Job: close the small opening at the rear of the vehicle's left side, flush with the frame.

The opening is 162 mm wide and 430 mm high, measured from its lower front corner. Clip blocks slide in the frame's slots along both upright edges. Each offers an M5 thread 10 mm inside the opening's edge, at any height, and its seat is set to suit the panel's thickness.

A signal light is fixed to the frame just above. Its 5 mm cable enters the body here, 80 mm from the front edge and 8 mm below the top one. The light's foot hides a patch 20 mm wide that reaches 14 mm down from the top edge.

The panel sees knocks from knees and trolleys, in dry indoor air, and comes off for service. Weight counts on this vehicle. Thirty a year.

A flat plate is enough, because the frame holds both long edges. I choose 1.9 mm 5052 sheet, laser-cut and powder coated: about 0.35 kg, where steel would weigh 1 kg.

It measures 160 x 428 mm, which leaves 1 mm all round for the coating and for a frame that isn't quite square. Six 5.5 mm holes lie 10 mm inside the opening's edges, three on each side, at 10, 215 and 420 mm up. The middle pair halves the free length of each edge, so a knee doesn't spring it out.

The cable enters by a notch 8.5 mm wide, open to the top edge. Its round bottom is centred 80 mm along and 422 mm up. It passes the 5 mm cable with room to spare and stays hidden under the light's foot, which reaches 1.75 mm below it. Its edges are deburred before coating. A plain hole would leave 2.75 mm of sheet above it, and that strip would hold the panel on the cable until the light is unwired. With the notch it is enough to unscrew the light from the frame and ease it outward, and the panel comes out and down past the cable.

CAD program (CadQuery, mm):

```python
"""Left narrow panel.

x runs toward the vehicle's rear, y up and z into the vehicle; the outer face is at z = -1.9.
The opening's lower front corner is at x = 298, y = 140.
"""

import cadquery as cq

PANEL_T = 1.9
CLEAR = {3: 3.4, 4: 4.5, 5: 5.5, 6: 6.6, 8: 9}  # clearance holes by thread
LENGTH = 1040
FRAME_Z0 = 110
FRAME_Z1 = 600
PROFILE = 30
OUT_Y = LENGTH / 2
IN_Y = OUT_Y - PROFILE
OPEN_Y = IN_Y - PROFILE
OPEN_Z0, OPEN_Z1 = FRAME_Z0 + PROFILE, FRAME_Z1 - PROFILE
MULLION_Y = 283
PANEL_GAP = 1
PANEL_EDGE = 10
PANEL_ROWS = (OPEN_Z0 + PANEL_EDGE, (OPEN_Z0 + OPEN_Z1) / 2, OPEN_Z1 - PANEL_EDGE)
TOWER_AT = (-325, 378)
TOWER_CABLE_Z = 562

NARROW_OPENING = (MULLION_Y + PROFILE / 2, OPEN_Y)


def edge_screws(opening, rows=PANEL_ROWS):
    return [(u, z) for u in (opening[0] + PANEL_EDGE, opening[1] - PANEL_EDGE) for z in rows]


def panel(opening, screws, top=OPEN_Z1):
    """A flat panel that stands flush in an opening of the frame."""
    return (
        cq.Workplane("XY")
        .moveTo(sum(opening) / 2, (top + OPEN_Z0) / 2)
        .rect(opening[1] - opening[0] - 2 * PANEL_GAP, top - OPEN_Z0 - 2 * PANEL_GAP)
        .extrude(-PANEL_T)
        .edges("|Z")
        .fillet(1.5)
        .faces(">Z")
        .workplane(origin=(0, 0, 0))
        .pushPoints(screws)
        .hole(CLEAR[5])
    )


# a notch, open at the top, so that the panel comes off past the light's cable
notch = (
    cq.Workplane("XY")
    .moveTo(TOWER_AT[1], OPEN_Z1)
    .slot2D(2 * (OPEN_Z1 - TOWER_CABLE_Z) + 8.5, 8.5, 90)
    .extrude(-PANEL_T)
)

result = panel(NARROW_OPENING, edge_screws(NARROW_OPENING)).cut(notch)
```
